A guide roller runs along the inside corner of a steel beam and steers a welding head. I need the pin it turns on, 120 a year.

The roller has two collar bushes of 16 mm bore, each 17 mm long, with their outer ends 68 mm apart. It sits between two 12 mm steel cheeks with reamed 16 mm holes, whose outer faces are 92.3 mm apart. One cheek has an M6 set screw that bears on the pin. Beam plates pass within 5 mm of the cheeks, so nothing may stand out.

If the other roller leaves the seam, this one carries the whole head, 1 kN. It turns slowly, in hot flux dust.

With only 5 mm to the beam, a head, nut or circlip outside the cheeks is out of the question. The pin is therefore a plain 16 mm cylinder, 92 mm long, which ends about 0.15 mm inside each outer face. The cheek's set screw holds it, so it needs no groove or thread, and it pushes out from either side when the bushes wear.

Strength is ample: 1 kN at the middle of the 80 mm between cheek centres gives 20 N m, or 50 MPa. Wear decides the material. Dust gets into the bushes, so I take hardened shaft steel, bought already ground to diameter. Its skin is too hard for a saw blade, so it is cut to length with an abrasive wheel, and the running surface stays as supplied. Sharp ends would score the bushes on the way in, so both ends have a 1 mm chamfer, ground on after cutting. The chamfers lie within the 12 mm cheeks, so the bushes run on the full diameter.

CAD program (FreeCAD, mm):

```python
"""Roller pin."""

import FreeCAD as App
import Part
from FreeCAD import Vector

GUIDE_BUSH = (16, 18, 17, 24, 1)
ROLLER_PIN, ROLLER_PIN_L = GUIDE_BUSH[0], 92
ROLLER_PIN_BEVEL = 1  # ground on both ends after cutting, to spare the bushes

pin = Part.makeCylinder(ROLLER_PIN / 2, ROLLER_PIN_L, Vector(0, 0, -ROLLER_PIN_L / 2))
ends = [e for e in pin.Edges if isinstance(e.Curve, Part.Circle)]
pin = pin.makeChamfer(ROLLER_PIN_BEVEL, ends)

result = pin
Part.show(result)
```
